Design the oil-tight housing for a small gear train, 60 a year, closed by a flat lid 40 mm from the servo's mounting face. The lid holds the shafts' other bearings and is bolted to the machine's wall, so it carries the housing and the servo. Take the point midway between the two gear shafts as origin, with y up. The shafts stand at (0, ±52) and carry meshing gears of 108 mm outside diameter, 24 to 36 mm from that face, with hubs from 16 mm. A 56 mm pinion sits on a servo at (68.9, −15.4), which has an 80 mm square flange, a 70 mm pilot and four M5 screws on a 90 mm circle. On the servo's side each shaft runs in a 24 × 6 mm bearing behind a 22 × 7 mm oil seal and carries a belt pull of about 200 N outside. Tooth forces reach 155 N. The oil must be filled, checked and vented.

Three axes have to hold their distances under load, so the servo's pilot and a bearing seat for each shaft are bored in one block of 6061, milled from both sides.

The floor is 14 mm thick because each shaft needs a 6 mm bearing seat and an 8 mm seal bore behind it. The step from 24 to 22 mm between them is the bearing's shoulder. Away from these seats, the servo and the oil threads, the floor is pocketed to 3 mm. The side walls are 3 mm as well and follow the two large gears with 2 mm of room, which keeps the oil bath small.

Under the servo a solid square pad gives its M5 screws 14 mm of thread. Two of these threads open into the gear room, so the screws are set in thread sealant. Seven M4 threads round the rim hold the lid, and two 4 mm dowels line up its bearing seats with these. Two M10 × 1 threads take a level plug and a breather, at (29.5, −80) and (29.5, 80).

The part in CadQuery (millimetres):

```python
"""Gear case. The lower gear dips into about 45 ml of synthetic gear oil ISO VG 100; lid and servo are bedded in liquid gasket. z = 0 is the servo's face, y is up, and the point midway between the gear shafts is at x = 92.5, y = 0.

It is filled through the breather's hole until oil stands at the plug. To change it, draw it off through the plug's hole with a syringe and a soft 3 mm hose, the machine upright: on its side, the floor's pocket would keep it."""

import math
import cadquery as cq

BOTH = (1, -1)  # upper, lower
PITCH = {2: 0.4, 3: 0.5, 4: 0.7, 5: 0.8, 6: 1, 8: 1.25, 12: 1.75}
LEAD_IN = 0.5
TIGHT = 0.02
DRILL_POINT = 140
B6901 = (12, 24, 6)
PLUG_D = 10
TRACK_Y = -10
MODULE = 2
LAY_TEETH = 52
PINION_TEETH = 26
LAY_BELT_C = 102.5
LAY_Y, LAY_Z = TRACK_Y + LAY_BELT_C, MODULE * LAY_TEETH / 2
LAY_AT = [(LAY_Y, side * LAY_Z) for side in BOTH]
SERVO_ANGLE, SERVO_C = 28, MODULE * (LAY_TEETH + PINION_TEETH) / 2
SERVO_AT = (LAY_Y + SERVO_C * math.cos(math.radians(SERVO_ANGLE)), -LAY_Z + SERVO_C * math.sin(math.radians(SERVO_ANGLE)))
SERVO_SIZE = 80
SERVO_PILOT = 70
SERVO_PCD = 90
CASE_X = 46
CASE_FLOOR = 14
CASE_WALL = 3
CASE_R = 56
CASE_BOSS = 5
CASE_ROUND = 6.5
LID_X = 86
OIL_PLUG_AT = (122, -80)
BREATHER_AT = (122, 80)
LAY_SEAL = 22


def polar(radius, angle):
    return radius * math.cos(math.radians(angle)), radius * math.sin(math.radians(angle))


def circle_of(pcd, count=4, start=45, about=(0, 0)):
    return [(about[0] + x, about[1] + y) for x, y in (polar(pcd / 2, start + 360 * k / count) for k in range(count))]


def around(centre, radius, *angles):
    return [(centre[0] + x, centre[1] + y) for x, y in (polar(radius, angle) for angle in angles)]


def layer(rims, z0, z1):
    """Extrudes an outline from one height to another. It runs counterclockwise, like a belt, along rims of x, y and radius: a hollow has a negative radius, a sharp corner none."""
    runs = []
    for (xa, ya, ra), (xb, yb, rb) in zip(rims, rims[1:] + rims[:1]):
        dx, dy, step = xb - xa, yb - ya, ra - rb
        free = dx**2 + dy**2 - step**2
        length = math.sqrt(free) if free > 1e-6 else 0  # 0 where the rims touch
        runs.append((math.degrees(math.atan2(step * dy - length * dx, step * dx + length * dy)), length))

    start = runs[-1][0]
    plan = cq.Workplane("XY", origin=(0, 0, z0)).moveTo(*around(rims[0], rims[0][2], start)[0])
    for rim, after, (end, length) in zip(rims, rims[1:] + rims[:1], runs):
        radius = rim[2]
        if radius:
            turn = (end - start) % 360 if radius > 0 else -((start - end) % 360)
            plan = plan.threePointArc(*around(rim, radius, start + turn / 2, end))
        if length:
            plan = plan.lineTo(*around(after, after[2], end)[0])
        start = end
    return plan.close().extrude(z1 - z0)


def corner(a, b, radius=0, side=-1):
    """The rim that rounds the corner between two others, on the left (1) or right (-1) of the line from a to b."""
    reach_a, reach_b = abs(a[2] - radius), abs(b[2] - radius)
    dx, dy = b[0] - a[0], b[1] - a[1]
    d = math.hypot(dx, dy)
    along = (reach_a**2 - reach_b**2 + d**2) / (2 * d)
    off = side * math.sqrt(reach_a**2 - along**2)
    return a[0] + (along * dx - off * dy) / d, a[1] + (along * dy + off * dx) / d, radius


def corner_at_x(rim, x, radius, side):
    """A rounding rim at a known x, above (1) or below (-1) the middle of the rim it touches."""
    return x, rim[1] + side * math.sqrt((rim[2] - radius) ** 2 - (x - rim[0]) ** 2), radius


def corner_at_y(rim, y, radius, side):
    """A rounding rim at a known y, right (1) or left (-1) of the middle of the rim it touches."""
    return rim[0] + side * math.sqrt((rim[2] - radius) ** 2 - (y - rim[1]) ** 2), y, radius


def filleted(rims):
    """Rims with a fillet between each and the next."""
    path = [rims[0]]
    for a, b in zip(rims, rims[1:]):
        path += [corner(a, b, -CASE_ROUND), b]
    return path


def form(*points):
    """The room of a hole whose mouth is at z = 0, from points of diameter and depth."""
    section = [(0, 0), *[(d / 2, -depth) for d, depth in points]]
    if points[-1][0]:
        section.append((0, -points[-1][1]))
    return cq.Workplane("XZ").polyline(section).close().revolve(360, (0, 0), (0, 1))


def point_of(d):
    return d / 2 / math.tan(math.radians(DRILL_POINT / 2))


def plain(d, depth):
    return form((d, 0), (d, depth))


def blind(d, depth):
    return form((d, 0), (d, depth), (0, depth + point_of(d)))


def tapped(d, depth):
    """A blind thread with its tap drill's run-out."""
    core, end = round(d - PITCH[d], 1), depth + 2.5 * PITCH[d]
    return form((d, 0), (d, depth), (core, depth), (core, end), (0, end + point_of(core)))


def seat(d, depth):
    """A bore with a lead-in."""
    return form((d + 2 * LEAD_IN, 0), (d, LEAD_IN), (d, depth))


def holes(body, room, z, spots, from_below=False):
    """Cuts a hole form at each spot of a face at height z."""
    if from_below:
        room = room.rotate((0, 0, 0), (1, 0, 0), 180)
    for x, y in spots:
        body = body.cut(room.translate((x, y, z)))
    return body


PINION_R = SERVO_PILOT / 2 + 1
CASE_SCREWS = [*around(LAY_AT[0], CASE_R + CASE_BOSS, 50, 130), *around(LAY_AT[1], CASE_R + CASE_BOSS, -50, -130), *around(SERVO_AT, PINION_R + CASE_BOSS, 70, -80), (LAY_Y - 32, 0)]
CASE_PINS = [*around(LAY_AT[0], CASE_R + CASE_BOSS, 30), *around(LAY_AT[1], CASE_R + CASE_BOSS, -150)]


def gear_room():
    upper, lower = [(*spot, CASE_R) for spot in LAY_AT]
    servo = (*SERVO_AT, PINION_R)
    angle = math.degrees(math.atan2(servo[1] - upper[1], servo[0] - upper[0]))
    neck = [(*around(servo, PINION_R, angle + 180)[0], 0), (*around(upper, CASE_R, angle)[0], 0)]
    return [upper, corner(upper, lower), lower, corner(lower, servo), servo, *neck]


def case_plan(with_pad=False):
    upper, lower = [(*spot, CASE_R + CASE_WALL) for spot in LAY_AT]
    servo = (*SERVO_AT, PINION_R + CASE_WALL)
    screws = [(*spot, CASE_BOSS) for spot in CASE_SCREWS]
    pins = [(*spot, CASE_BOSS) for spot in CASE_PINS]
    lay_side = [upper, pins[0], upper, screws[0], upper, screws[1], upper, screws[6], lower, pins[1], lower, screws[3], lower, screws[2], lower]
    if not with_pad:
        return filleted([*lay_side, servo, screws[5], servo, screws[4], servo, upper])[:-1]
    low, high = SERVO_AT[1] - half - CASE_ROUND, SERVO_AT[1] + half + CASE_ROUND
    return [
        *filleted(lay_side),
        corner_at_y(lower, low, -CASE_ROUND, 1),
        corner_at_y(screws[5], low, -CASE_ROUND, -1),
        screws[5],
        corner_at_y(screws[5], low, -CASE_ROUND, 1),
        (SERVO_AT[0] + half - PAD_R, SERVO_AT[1] - half + PAD_R, PAD_R),
        (SERVO_AT[0] + half - PAD_R, SERVO_AT[1] + half - PAD_R, PAD_R),
        corner_at_y(screws[4], high, -CASE_ROUND, 1),
        screws[4],
        corner_at_y(screws[4], high, -CASE_ROUND, -1),
        corner_at_y(upper, high, -CASE_ROUND, 1),
    ]


def thinned():
    """Where the floor of the gear case can be thin: clear of the bearings, the servo's pad, the plug and the breather."""
    upper, lower = [(*spot, CASE_R) for spot in LAY_AT]
    upper_land, lower_land = [(*spot, -17) for spot in LAY_AT]
    pad_x, pad_y = SERVO_AT[0] - half, SERVO_AT[1] + half
    breather_x, breather_y = BREATHER_AT[0] - 11, BREATHER_AT[1] - 40
    plug_x, plug_y = OIL_PLUG_AT[0] - 11, OIL_PLUG_AT[1] + 40
    breather_low = (breather_x + 8, breather_y + 8, -8)
    breather_high = (breather_x + 8, BREATHER_AT[1] + 11 - 8, -8)
    plug_low = (plug_x + 8, OIL_PLUG_AT[1] - 11 + 8, -8)
    plug_high = (plug_x + 8, plug_y - 8, -8)
    return [
        (pad_x + PAD_R, pad_y - PAD_R, -PAD_R),
        corner_at_y(upper, pad_y + CASE_ROUND, CASE_ROUND, 1),
        upper,
        corner_at_y(upper, breather_y - CASE_ROUND, CASE_ROUND, 1),
        breather_low,
        corner(breather_low, upper_land, CASE_ROUND, 1),
        upper_land,
        corner_at_x(upper_land, breather_x - CASE_ROUND, CASE_ROUND, 1),
        breather_high,
        corner(breather_high, upper, CASE_ROUND),
        upper,
        corner(upper, lower),
        lower,
        corner(lower, plug_low, CASE_ROUND),
        plug_low,
        corner_at_x(lower_land, plug_x - CASE_ROUND, CASE_ROUND, -1),
        lower_land,
        corner(lower_land, plug_high, CASE_ROUND, 1),
        plug_high,
        corner_at_x(plug_high, pad_x - CASE_ROUND, CASE_ROUND, 1),
    ]


depth, half = LID_X - CASE_X, SERVO_SIZE / 2
PAD_R = 4

case = (
    layer(case_plan(with_pad=True), 0, CASE_FLOOR)
    .union(layer(case_plan(), CASE_FLOOR, depth))
    .cut(layer(gear_room(), CASE_FLOOR, depth))
    .cut(layer(thinned(), CASE_WALL, CASE_FLOOR))
)
case = holes(case, seat(SERVO_PILOT, CASE_FLOOR), 0, [SERVO_AT], from_below=True)
case = holes(case, plain(5, CASE_FLOOR), CASE_FLOOR, circle_of(SERVO_PCD, about=SERVO_AT))
case = holes(case, plain(PLUG_D, CASE_FLOOR), CASE_FLOOR, [OIL_PLUG_AT, BREATHER_AT])
case = holes(case, seat(B6901[1], B6901[2]), CASE_FLOOR, LAY_AT)
case = holes(case, seat(LAY_SEAL, CASE_FLOOR), 0, LAY_AT, from_below=True)
case = holes(case, tapped(4, 9), depth, CASE_SCREWS)
case = holes(case, blind(4 - TIGHT, 7), depth, CASE_PINS)

result = case
```
